We need the bearing for a rover's differential bar, a flat bar that swings ±8° on top of the deck and balances the two wheel legs. One a year.

Heights are from the deck's upper face. The bar is 12.7 mm aluminium plate with a reamed 16 mm hole. Its ends pass over plastic pads 4 mm high and should float just clear of them, touching only when the legs pull down. The pivot is a fixed steel shoulder screw, 11.96 mm across. The underside of its 18 mm head stands at 18.3 mm, and tightening it must never clamp the bar.

The legs push the bar sideways with up to 700 N. Movement is slow, the place is dusty, and nobody will oil it often.

Slow swinging under load in dust suits a plain bearing, and phosphor bronze on a steel screw survives poor lubrication. The pressure is low: 700 / (12 × 17.8) = 3.3 MPa.

A collar at the foot, 26 mm across and 4.1 mm high, stands on the deck and carries the bar. It holds the bar 0.1 mm above the 4 mm pads.

The seat above it is 16.04 mm, pressed into the 16 mm hole so that the bush turns with the bar. Pressing closes the bore a little, so I turn that to 12.03 mm, which leaves the screw some play afterwards.

The bush is 17.8 mm long in all and stands 1 mm proud of the bar. The screw's head therefore faces bronze, with 0.5 mm to spare, even if the plate comes thick.

Seat and bore are turned in one chucking to keep them concentric, then the bush is faced to length.

The part in CadQuery (millimetres):

```python
"""Pivot bush."""

import cadquery as cq

PLATE = 12.7
SEAT = 0.1  # the height by which the bar clears the pads
FIT = 0.02  # the bush's seat is twice this larger than the bar's hole, for the press fit
LEAD_IN = 0.5
SLIDE_THICK = 4  # under each end of the bar
BAR_LIFT = SLIDE_THICK + SEAT
PIVOT_BUSH = 16
PIVOT_COLLAR = 26
PIVOT_BORE = 12.03  # the bush's bore closes as it is pressed in
PIVOT_PROUD = 1
PIVOT_TOP = BAR_LIFT + PLATE + PIVOT_PROUD  # the screw's head faces the bush, however thick the bar's plate comes

result = (
    cq.Workplane("XY")
    .circle(PIVOT_COLLAR / 2)
    .extrude(BAR_LIFT)
    .faces(">Z")
    .edges()
    .chamfer(LEAD_IN)
    .faces(">Z")
    .workplane()
    .circle(PIVOT_BUSH / 2 + FIT)
    .extrude(PIVOT_TOP - BAR_LIFT)
    .faces(">Z")
    .workplane()
    .hole(PIVOT_BORE)
    .faces("<Z or >Z")
    .edges()
    .chamfer(LEAD_IN)
)
```
